Inside a robot's forearm, a hollow shaft carries one drive forward while another shaft turns inside it.

- Datum: the front face of a 25 × 37 × 7 mm ball bearing in the arm's rear wall. This bearing must fix the shaft lengthwise.
- In front, a reducer's input hub with a 25 mm keyed bore lies from 386 to 422 mm ahead. It has its own bearings, and the shaft must be free to grow in it.
- Behind, a belt pulley with a 25 mm keyed bore lies from 14 to 36 mm behind the datum. The shaft ends there.
- Both hubs take 2 × 2 × 10 mm keys. A set screw in the pulley's hub presses on the middle of its key, 19 mm behind the datum.
- The inner shaft is 18 mm thick and turns independently.
- The arm's passage ahead of the bearing is 33 mm wide.
- Torque: up to 4 Nm, reversing, at 4,750 rpm.
- 1,500 a year.

A thin hollow shaft has plenty of strength for 4 Nm; the fits and the inner shaft set its sizes. I start from precision tube, 28 mm outside and 20 inside, so the long bore needs no drilling. It leaves 1 mm all round the 18 mm shaft. C45 suits the keys and journals.

The tube is 458 mm long. Both ends are turned to 25 mm, which leaves walls of 2.5 mm. Keyseats 1.2 mm deep still leave 1.3 mm under them, where larger keys would nearly cut through. Each key bears 4,000 / 12.5 = 320 N.

Only the bearing's seat is tight, at 25.01 mm. The hubs' seats are 24.98 mm, so the front end slides in the reducer. Its shoulder stops 1 mm short of that hub and leaves room for growth.

Over some 407 mm between supports the tube whirls at about 25,000 rpm, five times its working speed.

CAD program (CadQuery, mm):

```python
"""A4 tube. z runs backward along its axis; the datum, the bearing's front face, lies at z = 36."""

import cadquery as cq

LEAD_IN = 0.5
SLIP = 0.02
JOURNAL = 0.01
SMALL_KEY = {"width": 2, "length": 10, "seat": 1.2}  # DIN 6885 A, with the depth of its seat in the shaft
ARM_FRONT = -350
TUBE_BEARING_X = 36
END_ROOM = 1  # from the reducer's input hub to the shaft's shoulder
SET_SCREW_AT = 17
A4_PULLEY_X = 72
A4_TUBE = (28, 20, 25)


def stepped(start, steps, lead=LEAD_IN):
    """The line of a shaft from start through steps (diameter, up to), chamfered at both ends."""
    line = [p for (d, z), z0 in zip(steps, [start] + [s[1] for s in steps]) for p in ((d, z0), (d, z))]
    (d0, z0), (d1, z1) = line[0], line[-1]
    return [(d0 - 2 * lead, z0), (d0, z0 + lead), *line[1:-1], (d1, z1 - lead), (d1 - 2 * lead, z1)]


def spindle(outside, inside):
    """A closed profile of (diameter, z), revolved about z."""
    profile = [(d / 2, z) for d, z in outside + inside[::-1]]
    return cq.Workplane("XZ").polyline(profile).close().revolve(360, (0, 0), (0, 1))


def keyseat(key, d, middle):
    return (
        cq.Workplane("YZ", origin=(d / 2 - key["seat"], 0, middle))
        .slot2D(key["length"], key["width"], 90)
        .extrude(d / 2)
    )


A4_FRONT = ARM_FRONT - 36
A4_STEPS = [
    (A4_TUBE[2] - SLIP, ARM_FRONT + END_ROOM),
    (A4_TUBE[0], TUBE_BEARING_X),
    (A4_TUBE[2] + JOURNAL, TUBE_BEARING_X + 7),
    (A4_TUBE[2] - SLIP, A4_PULLEY_X),
]
A4_KEYS = [(A4_TUBE[2], A4_FRONT + 12), (A4_TUBE[2], A4_PULLEY_X - SET_SCREW_AT)]

part = spindle(stepped(A4_FRONT, A4_STEPS), [(A4_TUBE[1], A4_FRONT), (A4_TUBE[1], A4_PULLEY_X)])
for seat in A4_KEYS:
    part = part.cut(keyseat(SMALL_KEY, *seat))

result = part
```
